- Joins a prosthetic foot's blade spring to the leg's four-screw receiver.
- Datum: the pyramid's foot, on the leg's axis; z up, x forward.
- Receiver side: inverted square pyramid, 16 mm across at the top, 10.5 mm tall, faces at 15°, on a dome of 25 mm radius and 36 mm diameter.
- Spring side: a laminate shank, about 40 mm wide below its rounded top at z = −6.5, whose front face is at x = −18.5 down to z = −26, then curves forward at R62. It bends toward this part at every step and must not be notched.
- Two M8 bolts come from behind at z = −19 and −36. Their heads seat at x = −31, on a 4 mm steel plate behind the 8.5 mm thick shank; lengths are 30 and 22 mm, tightened to 25 N m. The upper one is short of fatigue margin.
- Load: 1,954 N per step, 238 N m in the shank.
- Pool water. At most about 130 g.
- 1,500 a year; no budget for forging dies.

Steel would weigh about 195 g, so this is titanium. The head is turned on a bar; pyramid flats, flange and rib are then milled.

A 28.6 mm wide, 3.8 mm thick flange spreads the clamp, and a 15 mm rib under the dome carries the bending and holds both blind threads. Its hollow front saves mass.

Below the seat the lip leaves the shank's R62 at R59, then R38, and ends in an R1.8 nose. The shank lands on it gradually instead of on an edge.

The upper hole is counterbored 8.4 mm wide and 9 mm deep, so that bolt has free length to flex. Each bolt still engages about 8 mm.

The price is a wall of only 0.9 mm between the upper hole and the rib's front, with an estimated 440 MPa in a step. Grade 2, the titanium listed, yields near 275 MPa and would also dent under the receiver's screws. Ti-6Al-4V is needed before release.

The model, in CadQuery:

```python
"""Adapter."""

import math
import cadquery as cq

SEAT_X = -18.5  # the shank's front face, behind the leg's axis
SHANK_TOP = -6.5
SHANK_T = 8.5
BEND_Z = -26
BEND_R = 62
PYRAMID_W = 16
PYRAMID_H = 10.5
PYRAMID_ANGLE = 15
PYRAMID_CORNER = 0.6  # turned off each corner
PYRAMID_TOP_D = 19
PYRAMID_EDGE_R = 1
NECK_R = 2
DOME_R = 25
DOME_FLAT_D = 20
RIM_D = 36
RIM_EDGE_R = 1
RIM_Z = -9.5
RIM_BLEND_R = 4
SHELF_EDGE_R = 0.8
FLANGE_W = 28.6
FLANGE_T = 3.8
FLANGE_EDGE_R = 1
SEAT_ANGLE = 2  # below this the lip curls off so little that the shank lands on it early in a step, which spares the bolts
LIP_R = 59
LIP_ANGLE = 29
RUN_OUT_R = 38  # the shank rolls down this, and stays clear of the nose up to the proof load
RUN_OUT_ANGLE = 25  # on past the nose
NOSE_R = 1.8
RIB_W = 15
RIB_FRONT_R = 61
RIB_FRONT = (-3.2, -53)  # the deepest point of the rib's hollow front
RIB_FILLET = 3
HEAD_FILLET = 2.5
BOLT_Z = (-19, -36)
BOLT_D = 8
BOLT_PITCH = 1.25
BOLT_L = (30, 22)
BOLT_HOLE = 8.4
TAP_DRILL = 6.8
TAP_PAST = 2.5  # pitches by which a bottoming tap passes each bolt's tip; the last 1.5 are its lead
LEAD_IN = 0.5
COUNTERBORE = 9  # a step shears the shank and shifts the plate with it; the upper bolt stands free so far into the adapter, and flexes
DRILL_POINT = 140
PLATE_T = 4
SHANK_BACK = SEAT_X - SHANK_T
PLATE_BACK = SHANK_BACK - PLATE_T
THREAD_END = [PLATE_BACK + length + TAP_PAST * BOLT_PITCH for length in BOLT_L]
DRILL_END = [end + 1.5 * BOLT_PITCH for end in THREAD_END]
COUNTERBORE_END = SEAT_X + COUNTERBORE
COUNTERBORE_TIP = COUNTERBORE_END + BOLT_HOLE / 2 / math.tan(math.radians(DRILL_POINT / 2))
BEND_CENTRE = (SEAT_X + BEND_R, BEND_Z)
DOME_CENTRE_Z = -math.sqrt(DOME_R**2 - (DOME_FLAT_D / 2) ** 2)
DOME_FOOT_Z = DOME_CENTRE_Z + math.sqrt(DOME_R**2 - (RIM_D / 2) ** 2)
ROOM = 200  # larger than any piece


def seat_at(z):
    """Where the front of the shank lies at this height."""
    return BEND_CENTRE[0] - math.sqrt(BEND_R**2 - min(z - BEND_Z, 0) ** 2)


def seat_side(inset, top, y, width):
    """All that lies ahead of the adapter's seat and below top, from y down to y - width; inset moves the seat forward."""
    x, z, angle = SEAT_X + inset, BEND_Z, 0
    side = cq.Workplane("XZ", origin=(0, y, 0)).moveTo(x, top).lineTo(x, z)
    for radius, turn in ((BEND_R, SEAT_ANGLE), (LIP_R, LIP_ANGLE), (RUN_OUT_R, RUN_OUT_ANGLE)):
        r = radius - inset
        centre_x = x + r * math.cos(math.radians(angle))
        centre_z = z + r * math.sin(math.radians(angle))
        middle, end = [
            (centre_x - r * math.cos(math.radians(a)), centre_z - r * math.sin(math.radians(a)))
            for a in (angle + turn / 2, angle + turn)
        ]
        side = side.threePointArc(middle, end)
        x, z = end
        angle += turn
    return side.lineTo(RIM_D, z).lineTo(RIM_D, top).close().extrude(width)


def head_section():
    """The turned head: the pyramid's corners, the neck, the dome and its rim."""
    slope = math.sqrt(2) * math.tan(math.radians(PYRAMID_ANGLE))
    corner = PYRAMID_W / math.sqrt(2) - PYRAMID_CORNER
    top = (PYRAMID_TOP_D / 2, PYRAMID_H)
    shoulder = (PYRAMID_TOP_D / 2, PYRAMID_H - (corner - PYRAMID_TOP_D / 2) / slope)
    neck, rim = (corner - PYRAMID_H * slope, 0), (RIM_D / 2, DOME_FOOT_Z)
    dome_x = (DOME_FLAT_D + RIM_D) / 4
    dome_middle = (dome_x, DOME_CENTRE_Z + math.sqrt(DOME_R**2 - dome_x**2))
    foot_z = SHANK_TOP - SHELF_EDGE_R
    return (
        cq.Sketch()
        .segment((0, PYRAMID_H), top)
        .segment(top, shoulder)
        .segment(shoulder, neck)
        .segment(neck, (DOME_FLAT_D / 2, 0))
        .arc((DOME_FLAT_D / 2, 0), dome_middle, rim)
        .segment(rim, (RIM_D / 2, foot_z))
        .segment((RIM_D / 2, foot_z), (0, foot_z))
        .segment((0, foot_z), (0, PYRAMID_H))
        .assemble()
        .vertices(cq.NearestToPointSelector(top))
        .fillet(PYRAMID_EDGE_R)
        .reset()
        .vertices(cq.NearestToPointSelector(shoulder))
        .fillet(PYRAMID_EDGE_R)
        .reset()
        .vertices(cq.NearestToPointSelector(neck))
        .fillet(NECK_R)
        .reset()
        .vertices(cq.NearestToPointSelector(rim))
        .fillet(RIM_EDGE_R)
        .reset()
    )


def pyramid_flat():
    """What is milled off one side of the pyramid."""
    slope = math.tan(math.radians(PYRAMID_ANGLE))
    top, neck = (PYRAMID_W / 2, PYRAMID_H), (PYRAMID_W / 2 - PYRAMID_H * slope, 0)
    return (
        cq.Workplane("XZ", origin=(0, PYRAMID_W, 0))
        .polyline([(0, PYRAMID_H), top, neck, (RIM_D, 0), (RIM_D, 2 * PYRAMID_H), (0, 2 * PYRAMID_H)])
        .close()
        .extrude(2 * PYRAMID_W)
        .edges(cq.NearestToPointSelector((top[0], 0, top[1])))
        .fillet(PYRAMID_EDGE_R)
        .edges(cq.NearestToPointSelector((neck[0], 0, neck[1])))
        .fillet(NECK_R)
    )


def head():
    """Dome and pyramid: turned, with four flats milled on."""
    turned = (
        cq.Workplane("XZ")
        .placeSketch(head_section())
        .revolve(360, (0, 0, 0), (0, 1, 0))
        .rotate((0, 0, 0), (0, 0, 1), 180)
    )
    for turn in range(0, 360, 90):
        turned = turned.cut(pyramid_flat().rotate((0, 0, 0), (0, 0, 1), turn))
    return turned


def head_plan():
    """The rim, and the shelf that runs back from it to the shank."""
    shelf = cq.Workplane(origin=(SEAT_X / 2, 0, 0)).rect(-SEAT_X, FLANGE_W).extrude(-ROOM)
    return (
        cq.Workplane()
        .circle(RIM_D / 2)
        .extrude(-ROOM)
        .union(shelf)
        .edges("|Z")
        .filter(lambda e: SEAT_X + 1 < e.Center().x < 0)
        .fillet(RIM_BLEND_R)
    )


def make_adapter():
    # Flange and rib, oversize at the sides
    adapter = seat_side(0, SHANK_TOP, RIM_D, 2 * RIM_D)
    for y in (RIB_W / 2 + RIM_D, -RIB_W / 2):
        adapter = adapter.cut(seat_side(FLANGE_T, 0, y, RIM_D))
    adapter = (
        adapter.faces("|Y")
        .filter(lambda f: abs(f.Center().y) < RIB_W)
        .edges()
        .filter(lambda e: e.Center().x < 0 and e.Center().z < RIM_Z)
        .fillet(RIB_FILLET)
    )
    hollow = (
        cq.Workplane("XZ", origin=(0, ROOM, 0))
        .center(RIB_FRONT[0] + RIB_FRONT_R, RIB_FRONT[1])
        .circle(RIB_FRONT_R)
        .extrude(2 * ROOM)
    )
    adapter = (
        adapter.cut(hollow)
        .faces(">X")
        .edges()
        .filter(lambda e: 1 < abs(e.Center().y) < RIM_D - 1)
        .fillet(RIB_FILLET)
    )

    # Shelf over them, blended into both
    shelf = cq.Workplane(origin=(SEAT_X, 0, RIM_Z)).box(
        2 * RIM_D, 2 * RIM_D, SHANK_TOP - RIM_Z, centered=(False, True, False)
    )
    adapter = (
        adapter.union(shelf)
        .faces("|Z")
        .filter(lambda f: abs(f.Center().z - RIM_Z) < 0.1)
        .edges()
        .filter(lambda e: abs(e.Center().y) < RIM_D - 1 and e.Center().x < RIM_D)
        .fillet(HEAD_FILLET)
    )

    # Outline of rim and flange; the lip ends in a round nose
    adapter = adapter.intersect(head_plan())
    for side in (1, -1):
        beside = cq.Workplane(origin=(0, side * (FLANGE_W + ROOM) / 2, BEND_Z - ROOM)).box(
            ROOM, ROOM, ROOM, centered=(True, True, False)
        )
        adapter = adapter.cut(beside)
    adapter = (
        adapter.faces(">Z")
        .edges()
        .filter(lambda e: e.Center().x > SEAT_X + 0.1)
        .fillet(SHELF_EDGE_R)
    )
    adapter = adapter.union(head())
    adapter = adapter.edges("<Z").fillet(NOSE_R)
    adapter = (
        adapter.edges("|Z")
        .filter(
            lambda e: abs(e.Center().x - SEAT_X - FLANGE_T) < 0.01
            and abs(abs(e.Center().y) - FLANGE_W / 2) < 0.01
        )
        .fillet(FLANGE_EDGE_R)
    )

    # Blind M8 threads, flat-bottomed to keep a wall to the rib's front
    for z, thread_end, drill_end in zip(BOLT_Z, THREAD_END, DRILL_END):
        lead_in = [
            (seat_at(z) + LEAD_IN, BOLT_D / 2),
            (SHANK_BACK, BOLT_D / 2 + LEAD_IN + seat_at(z) - SHANK_BACK),
        ]
        thread = (
            cq.Workplane(origin=(0, 0, z))
            .polyline(
                [
                    (SHANK_BACK, 0),
                    (drill_end, 0),
                    (drill_end, TAP_DRILL / 2),
                    (thread_end, TAP_DRILL / 2),
                    (thread_end, BOLT_D / 2),
                    *lead_in,
                ]
            )
            .close()
            .revolve(360, (0, 0, 0), (1, 0, 0))
        )
        adapter = adapter.cut(thread)

    # Counterbore for the upper bolt
    counterbore = (
        cq.Workplane(origin=(0, 0, BOLT_Z[0]))
        .polyline(
            [
                (SHANK_BACK, 0),
                (COUNTERBORE_TIP, 0),
                (COUNTERBORE_END, BOLT_HOLE / 2),
                (SHANK_BACK, BOLT_HOLE / 2),
            ]
        )
        .close()
        .revolve(360, (0, 0, 0), (1, 0, 0))
    )
    return adapter.cut(counterbore)


result = make_adapter()
```
